- After notching, the joined strap clings to a fixed lower die. Two of these pieces raise it clear as the die slide goes up.
- Datum: y from the tool's wall face (strap side minus), z from the floor, slide raised.
- Lower die: top at z 13.5, near edge at y -9.7. The strap covers y -4 to -23; the tool also takes a 16 mm strap, which covers y -5.5 to -21.5.
- The slide has a Ø5.8 hole through its side wall, from y 0 to -3.5, centred at z 34. A roller turns just beyond, so nothing may stick out there. The slide carries the piece up and down by 4.65 mm.
- The wall has a groove 3.2 mm deep and 10.5 mm wide for it; the foot has a slot down through the floor.
- Raised, it should hold the strap just above the die. Lowered, it must be out of the way of the notching.
- Allow 200 N upward at the strap.
- Count: 4,000 a year.

The piece has to hang on the slide, pass down inside the wall and reach under the strap, so it becomes a flat C, 4 mm thick. It is cut from C45 plate in one outline and hardened.

The upper arm is a 4 x 4 mm hook that drops into the slide's hole; it needs no fastener, because the groove behind keeps it in. The upright is 2.9 mm deep and runs in that groove. The toe reaches to y -9, which is 5 mm under the wide strap, 3.5 mm under the narrow one and 0.7 mm short of the die.

Raised, the toe's top is at z 13.9, 0.4 mm above the die. Lowered, it is at 9.25, well below the notches.

With 200 N in the middle of the narrow strap's overlap, 8.8 mm from the upright's centre, the upright bends at 200 x 8.8/5.6 = 314 MPa. Hardened C45 carries that.

The model, in FreeCAD:

```python
"""Strap lifter. Its x is the tool's y, and its y the tool's z."""

import FreeCAD as App
import Part
from FreeCAD import Vector

DIE_SEAT = 8.5
DIE_T = 5
LIFTER_T = 4
LIFTER_EYE = 34
LIFTER_BACK = 3
LIFTER_TOE = -9

# its toe lies under the strap and lifts the joint off the die
toe, top, under = DIE_SEAT + DIE_T + 0.4, LIFTER_EYE + LIFTER_T / 2, LIFTER_EYE - LIFTER_T / 2

# corners (x, y, radius)
corners = [
    (LIFTER_TOE, toe - 3.3, 0.5),
    (LIFTER_BACK, toe - 3.3, 1),
    (LIFTER_BACK, top, 1),
    (-3, top, 0.5),
    (-3, under, 0.5),
    (0.1, under, 0.3),
    (0.1, toe, 0.8),
    (LIFTER_TOE, toe, 1.5),
]

points = [Vector(x, y, 0) for x, y, _ in corners]
outline = Part.makePolygon(points + points[:1])
lifter = Part.Face(outline).extrude(Vector(0, 0, LIFTER_T))
for x, y, radius in corners:
    corner = Vector(x, y, LIFTER_T / 2)
    edge = min(lifter.Edges, key=lambda e: e.CenterOfMass.distanceToPoint(corner))
    lifter = lifter.makeFillet(radius, [edge])

result = lifter
Part.show(result)
```
